- Four keys in one piece for a mower's control panel, which must also keep hose water off the switches below.
- Datum: the floor of the panel's recess in the housing, in mm; upward is positive.
- Switches: in a row at ±10.5 and ±31, rising through 9.2 mm holes to about 0.6.
- Housing: a groove 1 deep and 2.2 wide runs round the row. Its outer edge measures 16.2 × 81.2.
- Cover panel: 1.5 thick, glued down. Openings of 11.6 × 14.6 over the switches, and a recess 0.6 deep on its underside, just larger than the groove's outline.
- Pressed by thumbs and gloves, in sun and frost. 20,000 a year.

Silicone stays soft in frost and lasts in the sun, and one moulding can be both key and seal. A 0.6 mm web links the four keys and fills the panel's recess.

Under its edge runs a bead 1.4 mm deep. Web and bead together are 2.0 mm high, but groove and recess offer only 1.6, so the glued panel squeezes them by a fifth all round. Water that passes the keys stops there. The bead is 1.2 mm wide in a 2.2 mm groove, so the rubber has somewhere to go.

Each key is 11 × 14 mm, clears its opening by 0.3 mm and stands 0.4 mm above the panel, where a thumb finds it. It is hollow over its switch up to 0.9 mm. That leaves 0.3 mm of free travel, so a tight panel can't hold a switch down.

The part in build123d (millimetres):

```python
"""Keypad. The origin is the middle of the recess's floor, with z upward; the row of keys runs along y at x = 16."""

import math
from build123d import *

DRAFT = 1.0
DISPLAY = (-101, -19, 51)  # from x, to x, half width
DISPLAY_Z, SPINE_TILT = 257.3, 3.1
KEY_X = -44
KEY_YS = (-31, -10.5, 10.5, 31)
KEY_SIZE, KEYPAD_WEB = (11, 14), 0.6
KEYPAD_BEAD = 1.4


def oblong(x0, x1, y0, y1, r=0):
    return [(x0, y0, r), (x1, y0, r), (x1, y1, r), (x0, y1, r)]


def lean(height, draft=DRAFT):
    return abs(height) * math.tan(math.radians(draft))


def shifted(corners, inset):
    """An outline of corners (x, y, radius) moved inward."""
    points = [Vector(c[0], c[1]) for c in corners]
    turn = math.copysign(1, sum(a.cross(b).Z for a, b in zip(points, points[1:] + points[:1])))
    out = []
    for before, here, after, corner in zip(points[-1:] + points[:-1], points, points[1:] + points[:1], corners):
        a, b = (here - before).normalized(), (after - here).normalized()
        spot = here + Vector(0, 0, turn).cross(a + b) * (inset / (1 + a.dot(b)))
        r = corner[2] if len(corner) > 2 else 0
        out.append((spot.X, spot.Y, r and max(r - inset * turn * math.copysign(1, a.cross(b).Z), 0.4)))
    return out


def closed(bends):
    """A wire through corners, each (start, curve, end), with 0 for the curve of a sharp one."""
    edges = []
    for (_, curve, end), (start, _, _) in zip(bends, bends[1:] + bends[:1]):
        edges += [curve] * bool(curve) + [Edge.make_line(end, start)]
    return Wire(edges)


def ring(corners, z=0, inset=0):
    """The outline as a wire with round corners, at one height or with a height for each corner."""
    corners = shifted(corners, inset)
    heights = z if isinstance(z, list) else [z] * len(corners)
    points, bends = [Vector(x, y, h) for (x, y, _), h in zip(corners, heights)], []
    for before, here, after, (_, _, r) in zip(points[-1:] + points[:-1], points, points[1:] + points[:1], corners):
        a, b = (before - here).normalized(), (after - here).normalized()
        half = math.acos(a.dot(b)) / 2
        start, end = here + a * (r / math.tan(half)), here + b * (r / math.tan(half))
        bends.append((start, r and Edge.make_three_point_arc(start, here + (a + b).normalized() * (r / math.sin(half) - r), end), end))
    return closed(bends)


def stack(*rings, on=Plane.XY):
    """A solid with straight flanks from ring to ring."""
    return Solid.make_loft([on * r for r in rings], ruled=True)


def tapered(corners, z0, z1, inset=0, draft=DRAFT, on=Plane.XY):
    """A prism that has the outline at z0 and narrows toward z1; a negative draft widens it."""
    return stack(ring(corners, z0, inset), ring(corners, z1, inset + lean(z1 - z0, draft)), on=on)


def peg(x, y, z0, z1, d, draft=0, on=Plane.XY):
    """A round post of diameter d at z0 that narrows toward z1; a negative draft widens it."""
    base = Plane(on.from_local_coords((x, y, z0)), x_dir=on.x_dir, z_dir=on.z_dir * math.copysign(1, z1 - z0))
    if not draft:
        return Solid.make_cylinder(d / 2, abs(z1 - z0), base)
    return Solid.make_cone(d / 2, d / 2 - lean(z1 - z0, draft), abs(z1 - z0), base)


DISPLAY_PLANE = Plane(Location((sum(DISPLAY[:2]) / 2, 0, DISPLAY_Z), (0, -SPINE_TILT, 0)))
KEY_ROW = KEY_X - DISPLAY_PLANE.origin.X
KEYPAD_OUTLINE = oblong(KEY_ROW - 8, KEY_ROW + 8, KEY_YS[0] - 9.5, KEY_YS[-1] + 9.5, 4)


def keypad_rim(depth, inset):
    """The sealing bead under the keypad's edge, or the groove that it lies in."""
    return tapered(KEYPAD_OUTLINE, 0.1, -depth, inset, 3) - tapered(KEYPAD_OUTLINE, 0.1, -depth, 2 - inset, -3)


def key_outline(y):
    return oblong(KEY_ROW - KEY_SIZE[0] / 2, KEY_ROW + KEY_SIZE[0] / 2, y - KEY_SIZE[1] / 2, y + KEY_SIZE[1] / 2, 3)


with BuildPart() as keypad:
    add([tapered(KEYPAD_OUTLINE, 0, KEYPAD_WEB), keypad_rim(KEYPAD_BEAD, 0.4)])
    add([tapered(key_outline(y), 0, 1.9, draft=3) for y in KEY_YS])
    # Each key is hollow over its switch
    add([peg(KEY_ROW, y, -1, 0.9, 10, 10) for y in KEY_YS], mode=Mode.SUBTRACT)

result = keypad.part
```
